- Planet wheel for the first stage of a hydraulic travel drive; three share the load.
- Meshes with a 13-tooth sun, shift +0.2, and a 77-tooth ring, shift -0.2. Module 2.5, pressure angle 25°, centres 56.25 mm from the sun's axis.
- Turns on a needle cage, 35 x 45 x 20, whose rollers run directly on this part.
- Sits between a thrust washer and a pin head, both 52 mm in diameter and 20.4 mm apart.
- The sun brings up to 320 N m at about 1,175 rpm, so each mesh carries 320 / (3 x 0.01625) = 6.6 kN. Both directions.
- Gear oil, shared with the bearings.
- 1,200 a year.

The tooth count follows from its neighbours: (77 - 13) / 2 = 32. A shift of -0.2 balances the sun's +0.2, so the centre distance stays at 2.5 x 45 / 2 = 56.25 mm. The tips then lie on 84 mm, and neighbouring planets, 97 mm apart, clear each other by 13.

Teeth and bore both need a hard surface over a tough core, because the tooth load reverses and the needles run straight on the bore. That suits 16MnCr5: turned, hobbed, case hardened, and the bore ground to 45.02 mm as a raceway. With no shoulder on either side, the hob runs out freely.

The wheel is 20 mm wide, as wide as its needle cage, with 0.4 mm of end play in all. Under the tooth roots 13.9 mm of rim remain, over twice the tooth's height, so the rim stays stiff over the needles.

CAD program (CadQuery, mm):

```python
"""Fast planet."""

import math
import cadquery as cq

MODULE, PRESSURE_ANGLE, SHIFT, BACKLASH = 2.5, 25, 0.2, 0.15
FAST_PLANET_Z = 32
FAST_CAGE = (35, 45, 20)
NEEDLE_PLAY = 0.02
FAST_W = 20
TIP_D = MODULE * (FAST_PLANET_Z + 2 - 2 * SHIFT)


def polar(radius, degrees):
    return radius * math.cos(math.radians(degrees)), radius * math.sin(math.radians(degrees))


def involute(teeth, shift, tip_r, backlash=BACKLASH):
    """Outline of a spur gear; a tooth points along x."""
    pitch_r, pressure = MODULE * teeth / 2, math.radians(PRESSURE_ANGLE)
    root_r, base_r = pitch_r + MODULE * (shift - 1.25), pitch_r * math.cos(pressure)

    def half_tooth(r):
        roll = math.acos(min(base_r / r, 1))
        return math.degrees((math.pi / 2 + 2 * shift * math.tan(pressure) - backlash / MODULE) / teeth + math.tan(pressure) - pressure - math.tan(roll) + roll)

    radii = [root_r + (tip_r - root_r) * part for part in (0, 0.15, 0.4, 0.7, 1)]
    outline = cq.Workplane("XY").moveTo(*polar(root_r, -half_tooth(root_r)))
    for middle in [360 * k / teeth for k in range(teeth)]:
        rising = [polar(r, middle - half_tooth(r)) for r in radii]
        falling = [polar(r, middle + half_tooth(r)) for r in reversed(radii)]
        outline = (
            outline
            .threePointArc(rising[1], rising[2])
            .threePointArc(rising[3], rising[4])
            .threePointArc(polar(tip_r, middle), falling[0])
            .threePointArc(falling[1], falling[2])
            .threePointArc(falling[3], falling[4])
            .threePointArc(polar(root_r, middle + 180 / teeth), polar(root_r, middle + 360 / teeth - half_tooth(root_r)))
        )
    return outline.close()


blank = (
    cq.Workplane("XY")
    .circle(TIP_D / 2)
    .circle((FAST_CAGE[1] + NEEDLE_PLAY) / 2)
    .extrude(FAST_W)
    .edges("%CIRCLE")
    .edges(cq.selectors.RadiusNthSelector(0))
    .chamfer(0.5)
)

wheel = involute(FAST_PLANET_Z, -SHIFT, TIP_D / 2 + 0.1).extrude(FAST_W)

result = blank.intersect(wheel, clean=True)
```
